Needed: the bond between a PET film and the anodised underside of a vacuum gripper's body. It must also seal 110 suction cells from each other and from outside.

- Film: 798 x 110 x 0.5 mm, in a recess 111 mm wide and 0.7 mm deep. It mustn't stand proud.
- Datum: the film's centre, x lengthwise. Cells lie in rows at y = -40, -20, 0, 20, 40, starting at x = -373.5, -382.5, -391.5, -364.5, -373.5, with 22 per row at 36 mm.
- Each cell has a 6.7 mm bore with a loose 5 mm ball that must never touch adhesive.
- Pegs of 3 mm pass through at y = -40, x = -355.5, -139.5, 76.5, 292.5, and at y = 20, x = -202.5, 13.5, 229.5, 373.5. Each second peg may be 0.7 mm off along the line to its partner.
- Pull: 703 N over the face.
- 5 to 40 °C; 400 a year.

The recess leaves 0.7 - 0.5 = 0.2 mm, so I use a 0.2 mm PET tape with adhesive on both sides. Its carrier keeps a sheet with 110 holes in shape while it is laid, which a bare adhesive layer wouldn't.

The holes are 10 mm, which keeps the glue edge 1.65 mm back from each bore and away from the ball. Between neighbouring cells, 21.9 mm apart, 11.9 mm of bond remains. The narrowest web is 2.5 mm, at the end cells. About 79,000 mm² of bond carries 703 N at 0.009 MPa, so sealing matters more than strength.

First pegs get 3.2 mm holes. Second pegs get slots of 3.2 x 4.4 mm pointing at their partners, which take the 0.7 mm either way. All openings are round or simple slots, so a steel-rule die cuts the sheet in one stroke.

CAD program (FreeCAD, mm):

```python
"""Film adhesive."""

import math
import FreeCAD as App
import Part
from FreeCAD import Vector

LENGTH = 798
PITCH, ROW_PITCH, COLUMNS = 36, 20, 22
ROW_SHIFT = tuple(k * PITCH / 4 for k in (2, 1, 0, 3, 2))
FIRST_X = -((COLUMNS - 1) * PITCH + max(ROW_SHIFT)) / 2
FILM_WIDTH = 110
ADHESIVE_T, ADHESIVE_HOLE = 0.2, 10
LONG_COLUMNS, SHORT_COLUMNS = 6, 4
REGISTER_D, REGISTER_SLOT = 3.2, 4.4  # in the layers, a hole for the first peg and a slot for the second, which takes 0.7 of error in their distance
ROW_Y = [(row - (len(ROW_SHIFT) - 1) / 2) * ROW_PITCH for row in range(len(ROW_SHIFT))]
CUT_Z, CUT_HEIGHT = -1, ADHESIVE_T + 2  # the cutters stand out on both sides


def cells(columns, first=0):
    """The middles of the suction cells, column by column."""
    return [(first + column * PITCH + shift, y) for column in range(columns) for shift, y in zip(ROW_SHIFT, ROW_Y)]


def pegs(columns, first=0):
    """One pair of pegs, each between two cells; they fit only one way round."""
    between = cells(columns - 1, first + PITCH / 2)
    return [between[0], between[-2]]


CELLS = cells(COLUMNS, FIRST_X)
*LONG_X, SHORT_X = (FIRST_X + column * PITCH for column in range(0, COLUMNS, LONG_COLUMNS))
PEG_PAIRS = [pegs(LONG_COLUMNS, x) for x in LONG_X] + [pegs(SHORT_COLUMNS, SHORT_X)]


def hole(x, y, diameter):
    """A cutter for a round hole."""
    return Part.makeCylinder(diameter / 2, CUT_HEIGHT, Vector(x, y, CUT_Z))


def slot(x, y, angle):
    """A cutter for a register slot, with its length at an angle to the x axis."""
    r = REGISTER_D / 2
    c = (REGISTER_SLOT - REGISTER_D) / 2
    outline = Part.Wire([
        Part.LineSegment(Vector(-c, -r, 0), Vector(c, -r, 0)).toShape(),
        Part.Arc(Vector(c, -r, 0), Vector(c + r, 0, 0), Vector(c, r, 0)).toShape(),
        Part.LineSegment(Vector(c, r, 0), Vector(-c, r, 0)).toShape(),
        Part.Arc(Vector(-c, r, 0), Vector(-c - r, 0, 0), Vector(-c, -r, 0)).toShape(),
    ])
    cutter = Part.Face(outline).extrude(Vector(0, 0, CUT_HEIGHT))
    cutter.rotate(Vector(0, 0, 0), Vector(0, 0, 1), angle)
    cutter.translate(Vector(x, y, CUT_Z))
    return cutter


def registers(pairs):
    """For each pair of pegs: a hole for the first, and for the second a slot that points at the first."""
    openings = []
    for first, second in pairs:
        openings.append(hole(*first, REGISTER_D))
        openings.append(slot(*second, math.degrees(math.atan2(second[1] - first[1], second[0] - first[0]))))
    return openings


peg_openings = registers(PEG_PAIRS)
layer = Part.makeBox(LENGTH, FILM_WIDTH, ADHESIVE_T, Vector(-LENGTH / 2, -FILM_WIDTH / 2, 0))
layer = layer.cut([hole(x, y, ADHESIVE_HOLE) for x, y in CELLS] + peg_openings)

result = layer
Part.show(result)
```
